A servo motor stands shaft down on a robot's turret, and this part carries it. The turret offers a round boss 118 mm across, with an 86 mm bore and six M6 threads on a 102 mm circle. The motor's face must stand 24 mm above the boss, on the bore's axis. Its flange is 170 mm square, with a spigot 114.3 mm across and up to 4 mm long, and four M12 screws on a 200 mm circle. A pinion 76 mm across, already on the shaft, has to pass down through. The motor weighs 14.6 kg and reacts with up to 20 N m, while the gear mesh pushes the pinion sideways with 600 N. Grease lies below, splashes come from outside. 300 a year.

The motor's screws lie well outside the boss, so the part is an adapter plate: 174 mm square, 24 mm thick, milled from 6061-T6 plate on both sides. No casting pattern is worth its cost for such a plain shape.

A 78 mm bore passes the pinion with 1 mm to spare all round. Below, an 85.9 mm spigot, 4 mm long, centres the plate on the boss; above, a 114.3 mm recess, 5 mm deep, centres the motor.

The six M6 screws have to be inside the motor's footprint. Their 11 mm counterbores fit into the floor of the recess, between the bore and its wall, so the heads disappear under the motor's spigot. The M12 threads go right through the plate and come out beside the boss, away from the grease.

Bare metal faces would let grease out and splashes in, so both joints are set on flange sealant: an unbroken ring on the boss, outside the M6 holes, and one under the motor's flange, between the recess and the M12 threads.

The model, in build123d:

```python
"""Motor shelf."""

import math
from typing import NamedTuple
from build123d import *

class Holes(NamedTuple):
    """Holes that enter a face. kind: "clear", "blind", "tap", "tap through", "tap mouth" (a passage for a plug), "ream" or "ream blind"; sink: diameter and depth of a counterbore."""

    face: Plane
    spots: list
    d: float
    depth: float
    kind: str = "clear"
    sink: tuple = (0, 0)


class Seat(NamedTuple):
    """A stepped bore that enters a face: (diameter, depth) of each step."""

    face: Plane
    steps: list


class Motor(NamedTuple):
    """An AC servo motor with brake and encoder. Pairs are (diameter, length); key is (width, height over the shaft)."""

    side: float
    flange: float
    spigot: tuple
    circle: float
    screw: float
    shaft: tuple
    key: tuple
    rotor: tuple
    stator_end: float
    brake_end: float
    cap: tuple


def facing(origin, normal):
    """The plane of a face, its normal pointing out of the metal."""
    return Plane(origin, x_dir=(0, 1, 0) if abs(Vector(normal).X) > 0.5 else Vector(1, 0, 0) - Vector(normal) * Vector(normal).X, z_dir=normal)


def polar(radius, angle):
    return radius * math.cos(math.radians(angle)), radius * math.sin(math.radians(angle))


def ring_of(circle, count, start=None):
    """Evenly spaced spots on a bolt circle, the first half a pitch off the u axis unless start gives its angle."""
    return [polar(circle / 2, (180 / count if start is None else start) + 360 * k / count) for k in range(count)]


UP = (0, 0, 1)
PITCH = {3: 0.5, 4: 0.7, 5: 0.8, 6: 1, 8: 1.25, 10: 1.5, 12: 1.75, 16: 2}
CLEAR = {3: 3.4, 4: 4.5, 5: 5.5, 6: 6.6, 8: 9, 10: 11, 12: 13.5}
LEAD_IN = 0.5
PLAY = 0.1
PLUG_THREAD = 14
MOTOR_180 = Motor(168, 18, (114.3, 4), 200, 12, (35, 58), (10, 3), (104, 88), 130, 212, (88, 42))
SHELF_SEAT = 370
SHELF_TOP = 394
SHELF_SIDE = 174
SHELF_SPIGOT = (86, 4)
SHELF_CIRCLE = 102
SHELF_T = SHELF_TOP - SHELF_SEAT
SHELF_MOTOR_SEAT = Seat(facing((0, 0, SHELF_T), UP), [(MOTOR_180.spigot[0], 5), (78, SHELF_T + SHELF_SPIGOT[1])])
SHELF_HOLES = Holes(facing((0, 0, SHELF_T - 5), UP), ring_of(SHELF_CIRCLE, 6), CLEAR[6], SHELF_T - 5, sink=(11, 10))
SHELF_MOTOR_TAPS = Holes(SHELF_MOTOR_SEAT.face, ring_of(MOTOR_180.circle, 4), 12, SHELF_T, "tap through")


def outline(points):
    """A face through (u, v) points; a third number rounds that corner."""
    spots, marks = [Vector(p[0], p[1]) for p in points], []
    for k, p in enumerate(points):
        here = spots[k]
        if len(p) < 3 or not p[2]:
            marks.append((here, None, here))
            continue
        back, on = (spots[k - 1] - here).normalized(), (spots[(k + 1) % len(spots)] - here).normalized()
        half = math.radians(back.get_angle(on)) / 2
        marks.append((here + back * (p[2] / math.tan(half)), here + (back + on).normalized() * (p[2] / math.sin(half) - p[2]), here + on * (p[2] / math.tan(half))))
    edges = []
    for (first, middle, last), following in zip(marks, marks[1:] + marks[:1]):
        if middle is not None:
            edges.append(Edge.make_three_point_arc(first, middle, last))
        if (following[0] - last).length > 1e-6:
            edges.append(Edge.make_line(last, following[0]))
    return Face(Wire(edges))


def oblong(u0, u1, v0, v1, corner=0):
    return outline([(u0, v0, corner), (u1, v0, corner), (u1, v1, corner), (u0, v1, corner)])


def pad(shape, low, high, at=Plane.XY, mode=Mode.ADD):
    """Extrudes a flat shape from low to high along the plane's normal."""
    return extrude([at.offset(low) * s for s in (shape if isinstance(shape, list) else [shape])], high - low, dir=at.z_dir, mode=mode)


def spin(points, at=Plane.XY, mode=Mode.ADD):
    """Revolves (radius, height) points about the plane's normal."""
    return revolve(Plane(at.origin, x_dir=at.x_dir, z_dir=-at.y_dir) * outline(points), Axis(at.origin, at.z_dir), mode=mode)


def places(holes, height=None):
    """Where the heads of the screws bear, or the spots at a height over the face."""
    return [holes.face.location * Pos(u, v, -holes.sink[1] if height is None else height) for u, v in holes.spots]


def pilot_hole(holes):
    """The drill's diameter, and how deep its full diameter goes under the face."""
    if "tap" in holes.kind:
        return round(holes.d - PITCH[holes.d] + 0.01, 1), holes.depth + (holes.sink[1] + 2 * PITCH[holes.d] if holes.kind == "tap" else 0.5)
    return round(holes.d - (0.3 if holes.d < 13 else 0.5), 1) if "ream" in holes.kind else holes.d, holes.depth + 0.5


def drill(*patterns):
    cutters = []
    for holes in patterns:
        r, (sink, sunk) = holes.d / 2, holes.sink
        points = [(0, 0.5), (sink / 2, 0.5), (sink / 2, -sunk), (r, -sunk)] if sink else [(0, 0.5), (r, 0.5)]
        if holes.kind in ("blind", "tap", "ream blind"):
            core, floor = pilot_hole(holes)
            points += [(r, -sunk - holes.depth), (core / 2, -sunk - holes.depth), (core / 2, -floor), (0, -floor - 0.3 * core)]
        elif holes.kind == "tap mouth":
            core, floor = pilot_hole(holes)
            points += [(r, -sunk - PLUG_THREAD), (core / 2, -sunk - PLUG_THREAD), (core / 2, -floor), (0, -floor - 0.3 * core)]
        else:
            points += [(r, -holes.depth - 0.5), (0, -holes.depth - 0.5)]
        cutter = spin(points, mode=Mode.PRIVATE)
        cutters += [place * cutter for place in places(holes, 0)]
    add(cutters, mode=Mode.SUBTRACT)


def led_in(seat):
    """The steps of a seat whose mouths have room for a lead-in."""
    return [k for k, (d, _) in enumerate(seat.steps) if k == 0 or seat.steps[k - 1][0] - d >= 12]


def bore(*seats):
    cutters = []
    for seat in seats:
        points, top = [(0, 0.5), (seat.steps[0][0] / 2 + LEAD_IN, 0.5)], 0
        for k, (d, depth) in enumerate(seat.steps):
            points += [(d / 2 + LEAD_IN, -top), (d / 2, -top - LEAD_IN)] if k in led_in(seat) else [(d / 2, -top)]
            points.append((d / 2, -depth))
            top = depth
        cutters.append(spin(points + [(0, -top)], seat.face, Mode.PRIVATE))
    add(cutters, mode=Mode.SUBTRACT)


def shelf_outline():
    return oblong(-SHELF_SIDE / 2, SHELF_SIDE / 2, -SHELF_SIDE / 2, SHELF_SIDE / 2, 10)


spigot_r, low = (SHELF_SPIGOT[0] - PLAY) / 2, -SHELF_SPIGOT[1]
with BuildPart() as shelf:
    pad(shelf_outline(), 0, SHELF_T)
    spin([(0, 0), (spigot_r, 0), (spigot_r, low + LEAD_IN), (spigot_r - LEAD_IN, low), (0, low)])
    bore(SHELF_MOTOR_SEAT)
    drill(SHELF_HOLES, SHELF_MOTOR_TAPS)

result = shelf.part
```
